This part displaces the air that draws up to 1000 µL into a pipette's tip: it must sweep 1006 µL in 15 mm, the excess making up for the air stretching, and go 2 mm further to blow out. From the mid-plane of its greased seal, a 9 x 1.5 mm O-ring in an 11.9 mm recess, the pushing spindle's end at rest is 19.5 mm up, 8 mm across with a socket 6.2 mm wide and 3 mm deep that must be found blind; a return spring, 4.8 mm inside and 6 mm outside, pushes up with 6 to 9 N at 2.5 mm down, and stands 49.5 mm down in a 6.3 mm bore that widens to 9.9 mm from 26 mm down upward. Overshoot in setting lifts it another 0.5 mm; it meets sample vapour and 121 °C steam, may add only 2 to 3 µL to an 8 µL error limit, and is needed 100,000 times a year.

1006 µL in 15 mm needs 67.1 mm², so the piston is 9.24 mm across. That squeezes the O-ring by 11 %, since 1.33 mm is left for a 1.5 mm cord. An error of 0.01 mm in diameter is worth 2 x 0.01 / 9.24 = 0.22 %, or 2.2 µL. Moulding alone won't hold that, so the seal track is moulded with stock, then diamond-turned and polished.

PVDF resists vapours and steam. It is unfilled, so no glass fibres wear the seal.

The track is 22 mm long with its end breaks, so the O-ring stays on it through the whole travel. A 4.3 mm tail, 27 mm long, holds the spring straight across the wide chamber and fills space that would add to the air cushion. Fully pressed, it ends 3 mm above the spring's seat.

The 6 mm neck is coned to find the socket. A blind bore from above thins the thick section, which would otherwise sink.

CAD program (build123d, mm):

```python
"""Piston, upright. Its lower shoulder is at z = 0, which at rest is 2.45 mm below the seal's mid-plane.
SPINDLE_Z and PISTON_Z are heights from a level 9.45 mm below that mid-plane.
The neck is coned, so that it finds the spindle's socket. Drawn finished, with stock = 0; the moulding has stock on the seal track."""

from math import radians, tan
from build123d import *

DRAFT = 0.6
LEAN = tan(radians(DRAFT))
PISTON_D = 9.24  # sweeps 1006 µL in 15 mm, of which the air cushion takes about 6
SPINDLE_Z = 29
EDGE_BREAK = 0.3
PISTON_Z, PISTON_BORE, PISTON_FLOOR, LEAD_IN = 7, 3.6, 2.5, 0.8
PISTON_NECK_D, PISTON_NECK_L, PISTON_TIP_D, TAIL_D, TAIL_L = 6, 2.8, 4.6, 4.3, 27


def outline(*points, plane=Plane.XZ):
    """A closed outline, by default in the XZ plane, through the piston's axis."""
    with BuildSketch(plane) as sketch:
        with BuildLine():
            Polyline(*points, close=True)
        make_face()
    return sketch.sketch


stock = 0.0

r, neck, top = PISTON_D / 2 + stock, PISTON_NECK_D / 2, SPINDLE_Z - PISTON_Z
end = top + PISTON_NECK_L
with BuildPart() as piston:
    revolve(outline((0, -TAIL_L), (TAIL_D / 2 - LEAD_IN, -TAIL_L), (TAIL_D / 2, 2 * LEAD_IN - TAIL_L), (TAIL_D / 2, 0),
                    (PISTON_D / 2 - LEAD_IN / 2, 0), (r, LEAD_IN + 2 * stock), (r, top - EDGE_BREAK - stock),
                    (PISTON_D / 2 - EDGE_BREAK, top), (neck, top), (neck, top + PISTON_NECK_L / 2), (PISTON_TIP_D / 2, end),
                    (PISTON_BORE / 2, end), (PISTON_BORE / 2 - end * LEAN, PISTON_FLOOR), (0, PISTON_FLOOR)))

result = piston.part
```
